Two taper roller bearings in a robot's wrist hub stand back to back, and this ring sets the distance between their inner rings and so their preload. The inner rings' facing ends are 62 mm apart, 30 mm in bore and about 36 mm across; the cages turn from 40 mm outward. Around the ring lies another spacer, for the outer rings, with a bore of 48 mm and the same 62 mm length. The hub is closed with everything in it before its 30 mm shaft is pushed through, and the shaft has only a 1.2 mm chamfer to find its way. Later a lock nut clamps the row. It lies in grease and turns with the inner rings. 300 hubs a year are built.

Preload comes from the difference between two lengths, so this ring is turned from C45 tube and faced to suit its outer partner, near 62 mm. Its bore of 30.3 mm lets the shaft pass. The wall is 3.35 mm, 37 mm outside: that covers the bearing's end face and stays clear of the cage.

A plain tube of that size would drop 5.5 mm inside the closed hub, and the shaft would run into its end. A collar in the middle, 16 mm long and 47.4 mm across, prevents this. It hangs in the outer spacer with 0.3 mm of play all round, which the shaft's chamfer can pick up. Once the shaft is in, the collar touches nothing, so it adds no friction. Small chamfers at both ends keep burrs off the faces that set the preload.

CAD program (FreeCAD, mm):

```python
"""Wrist inner spacer."""

import FreeCAD as App
import Part
from FreeCAD import Vector

LEAD = 0.5
MEDIUM = {"name": "32006", "bore": 30, "od": 55, "width": 17}
SEAL_ROOM = 9
INSET = 2
EDGE = 0.3
SPACER_WALL, SPACER_COLLAR = 3.5, 16
WRIST_HUB = 107


def spacer_length(series, eye):
    return eye - SEAL_ROOM - INSET - 2 * series["width"]


def inner_spacer_profile(series, eye):
    """It is faced to suit its outer spacer, which sets the preload; the collar centres it until the shaft is in."""
    length = spacer_length(series, eye)
    bore = (series["bore"] + 0.3) / 2
    r = series["bore"] / 2 + SPACER_WALL
    collar = series["od"] / 2 - SPACER_WALL - EDGE
    low, high = (length - SPACER_COLLAR) / 2, (length + SPACER_COLLAR) / 2
    return [
        (bore + LEAD, 0),
        (r - LEAD, 0),
        (r, LEAD),
        (r, low),
        (collar, low),
        (collar, high),
        (r, high),
        (r, length - LEAD),
        (r - LEAD, length),
        (bore + LEAD, length),
        (bore, length - LEAD),
        (bore, LEAD),
    ]


profile = inner_spacer_profile(MEDIUM, WRIST_HUB)

points = [Vector(x, 0, z) for x, z in profile]
face = Part.Face(Part.makePolygon(points + points[:1]))
result = face.revolve(Vector(0, 0, 0), Vector(0, 0, 1), 360)
Part.show(result)
```
